- Passes the drive from a gearmotor's shaft to a plastic wheel that comes off for repairs.
- Datum: the gearbox's face.
- Shaft: 3 mm, 2.5 over its flat; the flat runs from 3 to the end at 8.5. A boss and clip fill the first 2.5.
- Two screw heads beside the shaft leave a radius of 5.7 free, up to 3.9 from the face.
- Wheel: hexagon socket 8.2 across flats, from 9.5 to its floor at 14.5. An M2.5 screw comes through the floor from outside and reaches 4.5 further in.
- Torque: 0.053 N m in turns, 0.15 when the wheel is held, in both directions. Side load up to 90 N.
- 12,000 a year.

The socket asks for a hexagon, so I start from 8 mm hexagon bar: the driving flats come free, and only the ends and holes need machining. Brass C360 cuts fast and takes small threads well.

It runs from 3 to 14.5 mm, 11.5 long, so that its end seats on the socket's floor. From the gearbox side a 3 mm bore goes 6.5 deep, 1 mm more than the shaft needs. The rest is tapped M2.5 for the wheel's screw, which gets 4.5 mm of thread.

A set screw bears on the shaft's flat, 3 mm from the inner end. That is behind the socket, so the wheel stays clear of it, and a 3 mm long screw ends flush with the hexagon.

The corners reach a radius of 4.6, about 1 mm inside the two screw heads. Both ends are chamfered; the outer one leads into the socket.

CAD program (build123d, mm):

```python
"""Coupler. z runs outward from its inner end, which lies 3 mm from the gearbox's face."""

from math import radians, tan
from build123d import *

UP = (Align.CENTER, Align.CENTER, Align.MIN)
SHAFT_D = 3
COUPLER_AF = 8
COUPLER_LAND = 7.8
COUPLER_L = 11.5
COUPLER_BORE_L = 6.5
SET_SCREW_AT = 3
COUPLER_CHAMFER = 0.3
SET_SCREW_D = 2.5

land, cone = COUPLER_LAND / 2, (SHAFT_D - 2.5) / 2 / tan(radians(59))
with BuildPart() as coupler:
    with BuildSketch(Plane.XZ):
        Polygon((SHAFT_D / 2 + COUPLER_CHAMFER, 0), (land, 0), (land + 1, 1), (land + 1, COUPLER_L - 1), (land, COUPLER_L),
                (1.25, COUPLER_L), (1.25, COUPLER_BORE_L + cone), (SHAFT_D / 2, COUPLER_BORE_L), (SHAFT_D / 2, COUPLER_CHAMFER), align=None)  # bore for the shaft, then M2.5
    revolve(axis=Axis.Z)
    with BuildSketch():
        RegularPolygon(COUPLER_AF / 2, 6, major_radius=False, rotation=30)
    extrude(amount=COUPLER_L, mode=Mode.INTERSECT)
    with Locations(Location((0, 0, SET_SCREW_AT), (0, 90, 0))):
        Cylinder(SET_SCREW_D / 2, COUPLER_AF, align=UP, mode=Mode.SUBTRACT)  # M2.5

result = coupler.part
```
